Two lamps have to stand off the inner face of an underwater vehicle's side frame. One bracket carries both; we need 16 a year.

Let x = 0 be the frame's face and z = 0 the seat of the upper lamp. That lamp stands upright at x = 40, is 56 mm across and weighs 0.53 kg. The second hangs at x = 95, is 62 mm across and weighs 0.55 kg. Each has an M8 stud 22 mm long, which also needs room for a nut 9.2 mm high.

Two M8 countersunk screws come through the frame at z = −25 and −60, on the lamps' line, and stand 10 mm proud of its face. Expect sea water to 1,000 m, and a 300 N pull on the outer lamp when someone grabs it on deck.

The lamps need a horizontal shelf and the frame a vertical face, so a piece of stock angle does the job with no weld or bend. It is 6061-T6, sawn 50 mm long, drilled and tapped.

The shelf reaches 120 mm, which takes the outer stud at 95 mm with metal round it. The other leg drops 80 mm, past the lower screw at 60 mm.

The wall is 10 mm. It gives the frame screws their full 10 mm of thread, and leaves 12 mm of each lamp stud for its 9.2 mm nut. A 300 N pull at 95 mm bends the shelf's root with 300 × 85 = 25.5 N m; over 50 × 10² / 6 = 833 mm³ that is 31 MPa, far below yield.

The stud holes are 9 mm clearance holes, so a lamp can be swapped with one nut.

The part in OpenSCAD (millimetres):

```openscad
// Lamp bracket.
// Stock angle; x away from the side frame, z down from its top.

$fn = 96;

CLEAR_8 = 9;
LAMP_ANGLE = [120, 80, 10];
LAMP_SCREWS = [25, 60];
LAMP_STUDS = [40, 95];
width = 50;
screw_hole = 8;
eps = 0.01;

module lamp_bracket() {
    reach = LAMP_ANGLE[0];
    drop = LAMP_ANGLE[1];
    wall = LAMP_ANGLE[2];

    difference() {
        rotate([90, 0, 0])
            linear_extrude(width, center = true)
                polygon([[0, 0], [reach, 0], [reach, wall], [wall, wall], [wall, drop], [0, drop]]);

        for (z = LAMP_SCREWS)
            translate([-eps, 0, z])
                rotate([0, 90, 0])
                    cylinder(d = screw_hole, h = wall + 2 * eps);

        for (x = LAMP_STUDS)
            translate([x, 0, -eps])
                cylinder(d = CLEAR_8, h = wall + 2 * eps);
    }
}

lamp_bracket();
```
